Thumb button of a repeating pipette. Each press moves it down 8.5 mm to a fixed ledge; a spring returns it. Heights are from the underside of its head, at rest.

- Guide: a cap whose top is 9 mm below, with a 12 mm hole and a slot 2.2 wide reaching 7.7 behind the axis. The button must not turn.
- Ledge: 54.4 below. The button itself must end the stroke there.
- Return spring: 8 mm outside diameter, standing on the ledge, 28 mm long at rest.
- Drive rod from below: 4.4 mm from side to side × 4 mm from front to back, its two front corners cut by 1.1, its end at 22.9 below. It is held by a 2.2 × 8 tapping screw from above, head 4.2 mm, and must fit one way only.
- A snap-in cover closes the top: skirt 14.9 mm across, two catches 15.6 mm across, 3 mm below the top.
- Thumb load 30 N; 15 to 40 °C; alcohol wiping.
- 20,000 are needed yearly.

The stroke's end sets where every dose stops, so one piece should run from the thumb to the ledge. The stem reaches 45.9 mm down, which leaves exactly 8.5 mm. Its end ring has about 31 mm², so 30 N is only 1 MPa.

Acetal slides in the cap without grease and hardly swells. It is injection moulded, with the stem cored from both ends to keep its wall thin. The lower core makes the spring's pocket, 8.3 mm across at its seat. The upper one gives the screwdriver its way in.

Between them a 1.8 mm floor carries the screw head. The socket under it copies the rod's cut corners with 0.1 mm of play, so the rod can't go in the wrong way round.

A 2 mm key runs down the stem and stays in the cap's slot through the whole stroke. The head is 19 mm across with 40 fine flutes. A shallow bead of 0.33 mm inside its mouth holds the cover and can be stripped off the core.

CAD program (CadQuery, mm):

```python
"""Button."""

import cadquery as cq
from math import radians, sqrt, tan

DRAFT = 0.6
FIT = 0.2  # play of a moulded spigot in its socket
STROKE = 8.5
CARRIER_Z = 232
BUTTON_Z = 288.4
LEDGE_T = 2
STEM_R = 5.85
HEAD_R = 9.5
HEAD_CONE = 4
HEAD_H = 8.2
FLUTES = 40
KEY_W, KEY_R, SOCKET_H, BEAD_R, BEAD, BEAD_Z = 2, 6.9, 3.5, 7.8, 0.33, 3
ROD = (4.4, 4)
ROD_KEY = 1.1
RETURN_SPRING = dict(wire=0.7, outer=8, active_coils=10, free_length=40, fitted_length=28)
SPRING_TOP_Z = CARRIER_Z + LEDGE_T + RETURN_SPRING["fitted_length"]
BUTTON_SCREW_Z = SPRING_TOP_Z + SOCKET_H + 1.8


def lean(height, angle=DRAFT):
    return height * tan(radians(angle))


def span(u0, u1, v0, v1):
    return [(u0, v0), (u1, v0), (u1, v1), (u0, v1)]


def rod_outline(play=0, key=ROD_KEY):
    """The drive rod in plan; two cut corners let it into the button one way only."""
    x, y = ROD[0] / 2 + play, ROD[1] / 2 + play
    return [(x, y), (-x, y), (-x, key - y), (key - x, -y), (x - key, -y), (x, key - y)]


end = CARRIER_Z + LEDGE_T + STROKE - BUTTON_Z
seat, floor = SPRING_TOP_Z - BUTTON_Z, BUTTON_SCREW_Z - BUTTON_Z
pocket = RETURN_SPRING["outer"] / 2 + 0.15

button = (
    cq.Workplane("XZ")
    .polyline([
        (pocket + lean(seat - end), end), (STEM_R + lean(end), end), (STEM_R, 0), (HEAD_R - 1.6, 0), (HEAD_R - 0.4, HEAD_CONE),
        (HEAD_R - 0.05, HEAD_CONE), (HEAD_R, HEAD_H), (BEAD_R, HEAD_H), (BEAD_R - BEAD, HEAD_H - 0.7),
        (BEAD_R - BEAD, HEAD_H - BEAD_Z + BEAD), (BEAD_R, HEAD_H - BEAD_Z), (BEAD_R, HEAD_CONE + 0.3),
        (BEAD_R - 1.3, 1.7), (pocket, 1.7), (pocket - lean(1.7 - floor), floor), (1.25, floor), (1.25, seat), (pocket, seat)])
    .close()
    .revolve(360, (0, 0, 0), (0, 1, 0))
)
button = (
    button.edges("%CIRCLE")
    .filter(lambda e: abs(e.radius() - HEAD_R + 1.6) < 0.01)
    .fillet(1)
)

flute = cq.Solid.makeCone(0.42, 0.36, HEAD_H - HEAD_CONE + 0.1)
flutes = (
    cq.Workplane("XY", origin=(0, 0, HEAD_CONE))
    .polarArray(HEAD_R + 0.05, 180 / FLUTES, 360, FLUTES)
    .eachpoint(lambda loc: flute.moved(loc), True)
)
button = button.cut(flutes)

# The key that runs in the cap, and the socket for the drive rod
draft = lean(20)
key = (
    cq.Workplane("XY", origin=(0, 0, 0.5))
    .polyline(span(-KEY_W / 2, KEY_W / 2, STEM_R - 1, KEY_R))
    .close()
    .workplane(offset=-20)
    .polyline(span(-KEY_W / 2 + draft, KEY_W / 2 - draft, STEM_R - 1 + draft, KEY_R - draft))
    .close()
    .loft(ruled=True)
)
socket = (
    cq.Workplane("XY", origin=(0, 0, seat))
    .polyline(rod_outline(FIT / 2))
    .close()
    .extrude(SOCKET_H)
)
inset = lean(0.7, 30)
lead_in = (
    cq.Workplane("XY", origin=(0, 0, seat))
    .polyline(rod_outline(FIT / 2 + 0.4))
    .close()
    .workplane(offset=0.7)
    .polyline(rod_outline(FIT / 2 + 0.4 - inset, ROD_KEY - (2 - sqrt(2)) * inset))
    .close()
    .loft(ruled=True)
)

result = button.union(key).cut(socket).cut(lead_in)
```
